A toy puppy's head is turned by hand on a short neck. This part is fixed to the head and turns in the body. Sizes in mm; z runs up the neck's axis from the body's outer deck.

- Turns 40° each way in a fixed collar with a 22.4 bore, whose bearing face is at z 1.5. Above it the collar leaves an opening 33 wide.
- A retainer disc closes the lower end at z −3.25. It squeezes a 22 × 1.5 O-ring against the deck's underside at z −2. Its two screw holes lie 2 behind the axis and 7.1 to each side. It is 3.6 thick, so its ST2.2 × 9.5 screws start at z −6.85.
- The skull rests on top with two spot faces at z 10.6, on the same two lines; its ST2.2 × 9.5 screws start at z 13.2. The skull's skin round them is curved and slanted.
- Four wires pass through a 7 mm hole in the retainer, 1 ahead of the axis.
- A 70 N pull on an ear tips the neck with 5 N m.
- 100,000 a year, indoors.

The neck has to be a bearing at the bottom, a seat for the skull at the top and a wire duct between. I mould it in ABS as a stepped tube with 2 mm walls. A 22 mm spigot turns in the collar and carries the O-ring, and a 29 mm shoulder rests on the bearing face. The mould parts at that shoulder.

Both sets of screws share two bosses. Each boss has a pilot hole from either end, and the 9.5 mm screws stop about 1 mm apart. Webs 1.5 mm thick tie the bosses to the tube, and leave over 7 mm between them for the wires.

Under 5 N m the neck tips on the shoulder's edge, 14.5 mm from the axis. The retainer screws lie 21.6 and 7.4 mm from that edge, so the farther one pulls with 5,000 / (21.6 + 7.4² / 21.6) = about 210 N, which is to be tested. The top edge is cut to the skull's curve with 0.2 mm of air, so the skull sits on the bosses and not on the rim. Tipped sideways by the same 5 N m, it turns on the outer edge of one boss, 9.4 mm to the side of the axis. The skull's screws lie 16.5 and 2.3 mm from that edge, so the farther one pulls with 5,000 / (16.5 + 2.3² / 16.5) = about 300 N. This is more than at the retainer, and is to be tested as well.

Fore and aft the part as drawn falls short. Both screws lie only 2.3 mm from the bosses' edges, so each would pull with 5,000 / (2 × 2.3) = about 1,090 N, more than a 2.2 mm screw holds in 7 mm of ABS. The rim can't be counted on across its 0.2 mm of air. That air must go, so that the rim touches the skull all round as the screws draw it onto the bosses. The skull then tips on the rim, at least 12.4 mm from both screws, and each pulls with 5,000 / (2 × 12.4) = about 200 N, which is to be tested too.

CAD program (build123d, mm):

```python
"""Neck. Screwed under the skull; its spigot turns in the collar."""

import functools
import math
from bisect import bisect
from itertools import accumulate
from build123d import *

WALL, THIN = 2, 1.5
DRAFT, SKIN_DRAFT = 0.6, 1.5  # degrees
PLAY = 0.2
PILOT = 1.75
BOSS = 4.4
SHOULDER_HEIGHT = 80
NECK_FOOT = Vector(-12, 30)
NECK_LEAN = 30
HEAD_CENTRE = Vector(-32, 77)
HEAD_PITCH = 5
FACE = [(0, -42), (-17, -40, 17, -40, 24, 2.2, 1), (-30, -33, 30, -33, 39, 2.2, 4), (-38, -22, 38, -22, 43, 2.1, 10),
        (-41, -10, 41, -10, 41, 2.1, 14), (-42, -2, 42, -2, 39, 2, 10), (-41, 6, 41, 6, 39, 2, 3), (-38, 17, 38, 17, 38, 2, 1),
        (-31, 29, 31, 29, 32, 2, 0), (-18, 39, 18, 39, 19, 2, 0), (0, 43)]
SKULL_DEPTH = [13, 26, 36, 40, 41, 41, 38, 30, 17]  # behind the seam, at the face's rows
SKULL = [FACE[0], *[(*row[:4], depth, 2.1) for row, depth in zip(FACE[1:], SKULL_DEPTH)], FACE[-1]]
SNOUT_WIDTH = 17
EAR_BOW = 75
EAR_CREST = -14
ORING_SQUEEZED = 1.25
NECK_D = 29
NECK_SPIGOT = 22
NECK_SCREWS = [(2, 7.1), (2, -7.1)]
NECK_BOSS = 6.4
NECK_TOP = 10.6
NECK_END = -WALL - ORING_SQUEEZED


def spline(knots, rows):
    """The natural cubic spline through rows of numbers."""
    steps = [b - a for a, b in zip(knots, knots[1:])]
    bends = [[0.0] * len(rows[0]) for _ in rows]
    for _ in range(40):
        for k in range(1, len(rows) - 1):
            g, h = steps[k - 1], steps[k]
            bends[k] = [(6 * ((c - b) / h - (b - a) / g) - g * p - h * q) / (2 * (g + h))
                        for a, b, c, p, q in zip(*rows[k - 1:k + 2], bends[k - 1], bends[k + 1])]

    def at(s):
        k = min(max(bisect(knots, s) - 1, 0), len(steps) - 1)
        h, t = steps[k], (s - knots[k]) / steps[k]
        return [a + (b - a) * t - h * h * t * (1 - t) * (p * (2 - t) + q * (1 + t)) / 6
                for a, b, p, q in zip(rows[k], rows[k + 1], bends[k], bends[k + 1])]
    return at


def surface(rows, bow=0):
    """The point (s along the rows, t from 0 to pi across) of a sculpted body, and the length of s."""
    full = [(*r, *r, 0, 2, 2, 0) if len(r) == 2 else (*r[:5], *(r[5] if isinstance(r[5], tuple) else (r[5], r[5])),
                                                      r[6] if len(r) > 6 else 0) for r in rows]
    for tip in (0, -1):  # the outline runs through a tip from one side to the other
        if len(rows[tip]) == 2:
            beyond = [(r[2], r[3], r[0], r[1], -r[4], r[6], r[5], -r[7]) for r in (full[3:0:-1] if tip == 0 else full[-2:-5:-1])]
            full = beyond + full if tip == 0 else full + beyond
    knots = [0, *accumulate(math.hypot((math.dist(a[:2], b[:2]) + math.dist(a[2:4], b[2:4])) / 2, (a[4] - b[4]) / 2)
                            for a, b in zip(full, full[1:]))]
    first = 3 * (len(rows[0]) == 2)
    row = functools.cache(spline([k - knots[first] for k in knots], full))

    def point(s, t):
        ax, ay, bx, by, high, na, nb, snout = row(s)
        half, c, r = math.hypot(bx - ax, by - ay) / 2, -math.cos(t), math.sin(t)
        n = max((na + nb) / 2 + (nb - na) / 2 * c, 2)
        size = (abs(c) ** n + abs(r) ** n) ** (-1 / n)
        c, r = c * size * (1 - math.tan(math.radians(SKIN_DRAFT)) * r * size * high / half), r * size
        x, y = (ax + bx + c * (bx - ax)) / 2, (ay + by + c * (by - ay)) / 2
        z = r * (high + snout * math.exp(-(c * half / SNOUT_WIDTH) ** 2))
        return Vector(x, y, z + bow * (math.sqrt(EAR_BOW ** 2 - (y - EAR_CREST) ** 2) - EAR_BOW if bow else 0))
    return point, knots[first + len(rows) - 1] - knots[first]


def inward(point, s, t):
    """The unit normal of a sculpted body; it points in or out, depending on the way the rows run."""
    return (point(s + 0.01, t) - point(s - 0.01, t)).cross(point(s, t + 0.002) - point(s, t - 0.002)).normalized()


def body(rows, inset=0.0, bow=0, sections=22, across=14):
    """The sculpted body above z = 0, inset under its skin, with a skirt below the parting that the piece trims off."""
    point, length = surface(rows, bow)
    sense = -math.copysign(1, inward(point, length / 2, math.pi / 2).Z)
    start, end = (1.2 + inset / 3 if len(rows[k]) == 2 else 1.6 * inset for k in (0, -1))
    wires = []
    for k in range(sections + 1):
        s = start + (length - start - end) * k / sections
        turns = [math.pi * j / across for j in range(across + 1)]
        ring = [point(s, t) + inward(point, s, t) * sense * inset for t in turns]
        wide = ring[-1] - ring[0]
        drop = Vector(0, 0, -1.5 - inset / 4) - wide.normalized() * 0.04
        ring = [ring[0] + drop, *ring, ring[-1] + Vector(-drop.X, -drop.Y, drop.Z)]
        if k in (0, sections):  # flat ends, with draft
            out = Vector(wide.Y, -wide.X).normalized()
            out *= math.copysign(1, out.dot(point(s + 1, 0) + point(s + 1, math.pi) - point(s, 0) - point(s, math.pi)) * (1 if k else -1))
            out = (out + Vector(0, 0, 0.03)).normalized()
            if len(rows[-1 if k else 0]) == 2:
                middle = (ring[1] + ring[-2]) / 2
            else:
                middle = max(ring, key=out.dot) if inset > 0 else (point(s, 0) + point(s, math.pi)) / 2
            ring = [p - out * out.dot(p - middle) for p in ring]
        arch = Edge.make_spline(ring, parameters=[-0.6, *range(across + 1), across + 0.6])
        wires.append(Wire([arch, Edge.make_line(ring[-1], ring[0])]))
    return Solid.make_loft(wires)


def flat(at, z=0):
    x, y, *_ = at
    return Vector(x, y, z)


def post(at, d, root, tip, draft=DRAFT):
    """A boss or core pin from z = root to z = tip, where it is d across."""
    plane, high = Plane(flat(at, root), x_dir=(0.8, 0.6, 0), z_dir=(0, 0, tip - root)), abs(tip - root)
    return Solid.make_cone(d / 2 + high * math.tan(math.radians(draft)), d / 2, high,
                           plane) if draft else Solid.make_cylinder(d / 2, high, plane)


def rod(at, d, z0, z1):
    return post(at, d, z0, z1, 0)


def rib(a, b, thick, root, tip, draft=DRAFT):
    """A straight wall from a to b that rises from z = root to z = tip, where it has its sizes."""
    a, b, high = flat(a, root), flat(b, root), abs(tip - root)
    along, up = (b - a).normalized(), Vector(0, 0, tip - root).normalized()
    grow, long = high * math.tan(math.radians(draft)), (b - a).length
    plane = Plane(a - along * grow - along.cross(up) * (thick / 2 + grow), x_dir=along, z_dir=along.cross(up))
    return Solid.make_wedge(long + 2 * grow, high, thick + 2 * grow, grow, grow, long + grow, thick + grow, plane)


def turned(points, corner=0.0):
    """A solid of revolution about z from (radius, z) corners."""
    with BuildPart() as part:
        with BuildSketch(Plane.XZ) as profile:
            Polygon(*points, align=None)
            if corner:
                fillet([v for v in profile.vertices() if v.X > 0], corner)
        revolve(axis=Axis.Z)
    return part.part


SIDE = Pos(0, 0, SHOULDER_HEIGHT) * Rot(90, 0, 0)
COLLAR_SEAT = SIDE * Pos(NECK_FOOT) * Rot(0, 0, NECK_LEAN) * Rot(-90, 0, 0)
NECK_IN_HEAD = (SIDE * Pos(HEAD_CENTRE) * Rot(0, 0, -HEAD_PITCH) * Rot(0, -90, 0)).inverse() * COLLAR_SEAT

outer, spigot, shoulder = NECK_D / 2, NECK_SPIGOT / 2, THIN
with BuildPart() as neck:
    add(turned([(spigot - WALL, NECK_END), (spigot - 0.06, NECK_END), (spigot, shoulder), (outer, shoulder), (outer - 0.2, 20),
                (outer - WALL + 0.2, 20),
                (outer - WALL, shoulder + WALL), (spigot - WALL - 0.08, shoulder + WALL)]))
    for x, y in NECK_SCREWS:  # webs tie each boss to the wall
        add([post((x, y), NECK_BOSS, shoulder + WALL, NECK_TOP - PLAY),
             rib((x, y), (x, math.copysign(outer - 1.4, y)), THIN, shoulder + WALL, 20)])
        add([rib((-reach, y), (reach, y), THIN, shoulder + WALL, end)
             for reach, end in ((math.sqrt((outer - 1.2) ** 2 - y ** 2), 20), (math.sqrt((spigot - 1.2) ** 2 - y ** 2), NECK_END))])
    add(NECK_IN_HEAD.inverse() * body(SKULL, -PLAY).mirror(Plane.XY), mode=Mode.SUBTRACT)
    add(rod((0, 0), 40, 15, 25), mode=Mode.SUBTRACT)
    for at in NECK_SCREWS:
        add([post(at, BOSS + PLAY, shoulder + WALL, NECK_TOP), post(at, BOSS + PLAY, shoulder + WALL, NECK_END)])
        add([post(at, PILOT - 0.14, end, shoulder + WALL) for end in (NECK_END, NECK_TOP)], mode=Mode.SUBTRACT)

result = neck.part
```
